A servo's last gear carries the horn, reports its angle and stops at the end of travel. z = 0 at its underside; mm.

- Pinion: hardened, 13 teeth, module 0.4, 20°, shift +0.5, centre distance 11.19, z = 1.55 to 5.75; ratio 42:13
- On the pinion's axis: a 15.04 wheel, z = 5.75 to 8.75
- Ball bearings 6 × 10 × 2.5: the lower, z = 0 to 2.5, sits on a fixed 6 mm post; the upper, from z = 9.15, is held in the cover and goes on over the shaft's end
- Sensor tab: 3.2 wide, springs into a 1.8 slot, z = 2.35 to 4.85
- Cover: lugs from radius 5.3 outward, above z = 5.75, facing the stop at ±92°; top at z = 12.65
- Case: 18.1 across above z = 1.3, 16.5 below
- Horn: 25-tooth spline, 5.9, M3 screw; tip below z = 18
- 1.36 N m; 30,000 a year

If slot, stop and spline are separate pieces, they can slip against each other and neutral moves. I make one piece. Stainless steel 420 can be hardened for the teeth, and metal injection moulding forms spline, post, recess and slot together. The 42 teeth are hobbed, the M3 thread is tapped, and both bearing seats are ground.

The lower bearing's outer ring is pressed into a 9.99 mm recess, so the hub extends only 1.6 mm below the teeth. The upper journal is 5.99 mm and the spline 5.9 mm, so the bearing slides over it. Between teeth and journal a 6.8 mm collar clears the neighbouring wheel by 0.27 mm.

The stop post is 2.4 × 2.0 mm and 3.2 mm high. At 6.5 mm radius it takes 209 N, about 1.8 mm above its root: 376 N mm, or about 240 MPa. Flat sides spread the load on the lugs.

The slot is 4.2 × 1.8 mm, with a chamfered mouth for the tab. The spline's end stands 4.5 mm above the cover.

CAD program (CadQuery, mm):

```python
"""Output gear."""

from math import acos, cos, pi, radians, sin, tan
import cadquery as cq

INNER_R = 0.4
LEAD_IN, MOUTH = 0.3, 0.2  # chamfers: on seats, and on small holes
BOTTOM_Z = 0.3  # the servo stands on the heads of its case screws
SHELL_Z = BOTTOM_Z + 5.0
DECK_Z = SHELL_Z + 12.8
SEAM_Z = DECK_Z + 6.5


class Gear:
    def __init__(self, module, teeth, shift=0, backlash=0.015, pressure_angle=20):
        self.module = module
        self.teeth = teeth
        self.shift = shift
        self.backlash = backlash
        self.pressure_angle = pressure_angle

    @property
    def pitch_d(self):
        return self.module * self.teeth

    @property
    def tip_d(self):
        return self.pitch_d + 2 * self.module * (1 + self.shift)

    @property
    def root_d(self):
        return self.pitch_d - 2 * self.module * (1.25 - self.shift)


WHEEL_BACKLASH = 0.045  # the wheels' teeth are cut thin, so that no mesh binds with its seats at their closest
OUTPUT_WHEEL = Gear(0.4, 42, backlash=WHEEL_BACKLASH)


def involute(angle):
    return tan(angle) - angle


END_FLOAT = 0.05
GEAR_CHAMFER = 0.1
DECK_BUSH_H = 2.15
WHEEL_1_T, WHEEL_2_T, WHEEL_3_T, OUTPUT_T = 0.8, 1.2, 3.0, 3.8
WHEEL_1_HUB_H = 0.2
STEP, HEADROOM = 0.35, 0.3  # from one wheel up to the next, and over what turns
FLOOR_Z = SEAM_Z - 2.0
MOTOR_TOP_Z = FLOOR_Z - 2.0  # underside of the deck's motor pad; the centre pin and its bush are pressed flush with it
GEAR_1_Z = MOTOR_TOP_Z + DECK_BUSH_H + END_FLOAT
SEAT_1 = WHEEL_1_HUB_H + WHEEL_1_T
WHEEL_2_Z = GEAR_1_Z + SEAT_1 + STEP
PINION_3_Z = WHEEL_2_Z + WHEEL_2_T + STEP
OUTPUT_WHEEL_Z = PINION_3_Z + END_FLOAT
WHEEL_3_Z = OUTPUT_WHEEL_Z + OUTPUT_T + STEP
GEAR_TOP_Z = WHEEL_3_Z + WHEEL_3_T
BEARING_BORE, BEARING_D, BEARING_W = 6, 10, 2.5  # MR106
OUTER_RING_BORE = 8.8
RELIEF_H = 0.15
SEAT_GRIP = 0.01
SEAT_PLAY = 0.01
OUTPUT_FLOAT = 0.1
OUTPUT_Z, OUTPUT_HUB_D, SHAFT_COLLAR_D = WHEEL_2_Z, 13.5, 6.8  # underside of the output gear
TOP_BEARING_Z = GEAR_TOP_Z + HEADROOM + OUTPUT_FLOAT
SPLINE_TEETH, SPLINE_D, SPLINE_ROOT_D, SPLINE_LAND = 25, 5.9, 5.4, 0.12  # Futaba 25T horn spline: straight flanks, with a land at tip and root
SPLINE_TOP_Z, SPLINE_L, SPLINE_CHAMFER = BOTTOM_Z + 41.0, 5.2, 0.5
HORN_THREAD, HORN_PITCH, HORN_THREAD_L, HORN_DRILL_L, HORN_MOUTH_D = 3, 0.5, 5.5, 7.5, 3.6  # M3 horn screw
TAB_SLOT_W, TAB_SLOT_L, TAB_SLOT_H = 1.8, 4.2, 2.5  # takes the potentiometer's tab, and points at the stop
STOP_FROM, STOP_TO, STOP_T, STOP_H = 5.3, 7.7, 2.0, 3.2  # a post on the wheel's face
EDGE_R = 0.25


def polar(radius, angle):
    return radius * cos(angle), radius * sin(angle)


def turned(*profile):
    """A solid of revolution about Z from (diameter, z) corners."""
    return (
        cq.Workplane("XZ")
        .polyline([(d / 2, z) for d, z in profile])
        .close()
        .revolve(360, (0, 0, 0), (0, 1, 0))
    )


def bore(d, z0, z1, lead=0):
    """The room of a hole that opens at z0 with a lead-in, and ends at z1."""
    way = 1 if z1 > z0 else -1
    mouth = [(d + 2 * lead, z0), (d, z0 + way * lead)] if lead else [(d, z0)]
    return turned((0, z0), *mouth, (d, z1), (0, z1))


def ring(tool, count, start_angle=0):
    """Copies of a tool, turned about Z."""
    return (
        cq.Workplane("XY")
        .polarArray(0, start_angle, 360, count)
        .eachpoint(lambda loc: tool.val().moved(loc))
    )


def teeth_cutter(gear, z0, z1):
    """All gaps of an involute gear that has a tooth on +X; their roots are round."""
    alpha = radians(gear.pressure_angle)
    base, root, outer = gear.pitch_d / 2 * cos(alpha), gear.root_d / 2, gear.tip_d / 2 + 0.02
    tooth = (gear.module * (pi / 2 + 2 * gear.shift * tan(alpha)) - gear.backlash) / gear.pitch_d

    def flank(radius, side):
        half_gap = pi / gear.teeth - tooth - involute(alpha) + involute(acos(base / radius))
        return polar(radius, side * half_gap)

    foot = root + gear.module / 4
    radii = [foot + (outer - foot) * share for share in (0, 0.15, 0.4, 0.7, 1)]
    gap = (
        cq.Workplane("XY", origin=(0, 0, z0))
        .spline([flank(r, 1) for r in radii])
        .lineTo(outer + gear.module, 0)
        .lineTo(*flank(outer, -1))
        .spline([flank(r, -1) for r in reversed(radii)])
        .threePointArc((root, 0), flank(foot, 1))
        .close()
        .extrude(z1 - z0)
    )
    return ring(gap, gear.teeth, 180 / gear.teeth)


RECESS, TEETH_FROM = BEARING_W + RELIEF_H, OUTPUT_WHEEL_Z - OUTPUT_Z
TEETH_TO, COLLAR_TO, SHAFT_L = TEETH_FROM + OUTPUT_T, TOP_BEARING_Z - OUTPUT_FLOAT - OUTPUT_Z, SPLINE_TOP_Z - OUTPUT_Z
JOURNAL_TO, SPLINE_FROM = COLLAR_TO + BEARING_W, SHAFT_L - SPLINE_L
JOURNAL_D, RECESS_D = BEARING_BORE - SEAT_PLAY, BEARING_D - SEAT_GRIP


def spline_grooves():
    tip, root = (polar(SPLINE_D / 2, pi / SPLINE_TEETH - SPLINE_LAND / SPLINE_D), (SPLINE_ROOT_D / 2, SPLINE_LAND / 2))
    half = [root, tip, (tip[0] + MOUTH, tip[1])]
    groove = (
        cq.Workplane("XY", origin=(0, 0, SPLINE_FROM))
        .polyline([(x, -y) for x, y in half] + half[::-1])
        .close()
        .extrude(SPLINE_L)
    )
    return ring(groove, SPLINE_TEETH)


def edges_within(body, z, reach):
    """The edges at height z that stay within reach along +X."""
    return body.edges().filter(lambda e: abs(e.Center().z - z) < 0.01 and e.BoundingBox().xmax < reach + 0.01)


def output_blank():
    """The output gear without teeth and thread."""
    c, tip = GEAR_CHAMFER, OUTPUT_WHEEL.tip_d
    blank = turned((0, 0), (OUTPUT_HUB_D, 0), (OUTPUT_HUB_D + c, TEETH_FROM), (tip - 2 * c, TEETH_FROM), (tip, TEETH_FROM + c), (tip, TEETH_TO),
                   (SHAFT_COLLAR_D, TEETH_TO), (SHAFT_COLLAR_D - c / 2, COLLAR_TO), (JOURNAL_D, COLLAR_TO), (JOURNAL_D, JOURNAL_TO), (SPLINE_D, JOURNAL_TO + MOUTH),
                   (SPLINE_D, SHAFT_L - SPLINE_CHAMFER), (SPLINE_D - 2 * SPLINE_CHAMFER, SHAFT_L), (0, SHAFT_L))
    stop = (
        cq.Workplane("XY", origin=(STOP_FROM, 0, TEETH_TO))
        .box(STOP_TO - STOP_FROM, STOP_T, STOP_H, centered=(False, True, False))
        .edges("|Z")
        .fillet(EDGE_R)
    )
    blank = edges_within(blank.union(stop), TEETH_TO, STOP_TO).fillet(MOUTH)
    tab_slot = (
        cq.Workplane("XY", origin=(0, 0, RECESS))
        .box(TAB_SLOT_L, TAB_SLOT_W, TAB_SLOT_H, centered=(True, True, False))
        .edges("|Z")
        .fillet(INNER_R)
    )
    blank = (
        blank.cut(spline_grooves())
        .cut(bore(RECESS_D, 0, BEARING_W, LEAD_IN))
        .cut(bore(OUTER_RING_BORE, 0, RECESS))
        .cut(tab_slot)
    )
    return edges_within(blank, RECESS, TAB_SLOT_L / 2).chamfer(LEAD_IN)


result = (
    output_blank()
    .cut(teeth_cutter(OUTPUT_WHEEL, TEETH_FROM, TEETH_TO))
    .cut(bore(HORN_THREAD, SHAFT_L, SHAFT_L - HORN_THREAD_L, (HORN_MOUTH_D - HORN_THREAD) / 2))
    .cut(bore(HORN_THREAD - HORN_PITCH, SHAFT_L, SHAFT_L - HORN_DRILL_L))
)
```
